Under a slope mower, stumps strike the middle of the rotor and long grass winds round its hub. A shield below the cutter bar should keep both away.

- It turns with the bar at 1800 rpm and sits against its underside.
- The bar is 108 mm wide at the axis and has four 11 mm holes on a 76 mm circle; M10 bolts with 6.4 mm heads enter from below.
- A 40 mm washer on the spindle's end projects 6 mm below the bar and must stay removable. The 6.4 mm head of its M10 bolt ends 12.4 mm below the bar.
- The blades cut 15.5 mm below the bar. When they fold back, they come within 137 mm of the axis.
- Expect blows, sand and wet grass.
- 300 a year.

A plain round disc has no edge for grass to catch on and is balanced by its shape. I make it 180 mm across, so it stands 36 mm beyond the bar on each side and still clears the folded blades by 47 mm.

Thickness is a balance between blows and depth. With 3 mm the bolt heads end 9.4 mm below the bar, 6 mm above the cutting plane, so they do not drag in the stubble.

The 46 mm centre hole leaves 3 mm round the spindle's washer, which can be undone with the disc in place. It also leaves the spindle's end unshielded: the washer stands 3 mm below the disc and its bolt's head 9.4 mm, 3.1 mm above the cutting plane. That clears the stubble, but a stump under the axis strikes this head before the disc, and one beside the axis strikes the heads of the bar's four bolts, which stand 6.4 mm below the disc. So the disc as drawn does not keep stumps off the middle. It needs a ring welded to its underside, 10 mm high, 106 mm inside and 120 mm outside. This ends 13 mm below the bar, 0.6 mm lower than the lowest head and 2.5 mm above the cutting plane, so a stump that the mower drives onto meets the ring first, and a socket still reaches every bolt. All five bolts must be checked after a blow to their heads. The bar's own four bolts hold the disc through 11 mm holes, so it needs no fasteners of its own.

S235 dents under a blow where a harder plate might crack. The disc is laser cut in one pass and powder coated, with both faces masked to 100 mm across. These bolts clamp only 11 mm of steel and stretch by a few hundredths of a millimetre; a coat creeping under their heads could slacken the bar. The steel left bare round the heads is painted by brush once they are tight, against the wet grass.

The part in build123d (millimetres):

```python
"""Guard disc. Keeps stumps and wrapped grass off the hub"""

from math import cos, radians, sin
from build123d import *

CLEAR = {3: 3.4, 4: 4.5, 5: 5.5, 6: 6.6, 8: 9, 10: 11, 12: 13, 16: 16.5}  # holes for screws
GUARD_DISC_T = 3
ROTOR_PCD = 76
ROTOR_SPIGOT = (45, 6)


def holes(d, places):
    """Round holes in the open sketch."""
    with Locations(*places):
        Circle(d / 2, mode=Mode.SUBTRACT)


def polar(r, angle, centre=(0, 0)):
    return centre[0] + r * cos(radians(angle)), centre[1] + r * sin(radians(angle))


ROTOR_BOLTS = [polar(ROTOR_PCD / 2, 45 + 90 * k) for k in range(4)]

with BuildPart() as part:
    with BuildSketch():
        Circle(90)
        holes(ROTOR_SPIGOT[0] + 1, [(0, 0)])
        holes(CLEAR[10], ROTOR_BOLTS)
    extrude(amount=GUARD_DISC_T)

result = part.part
```
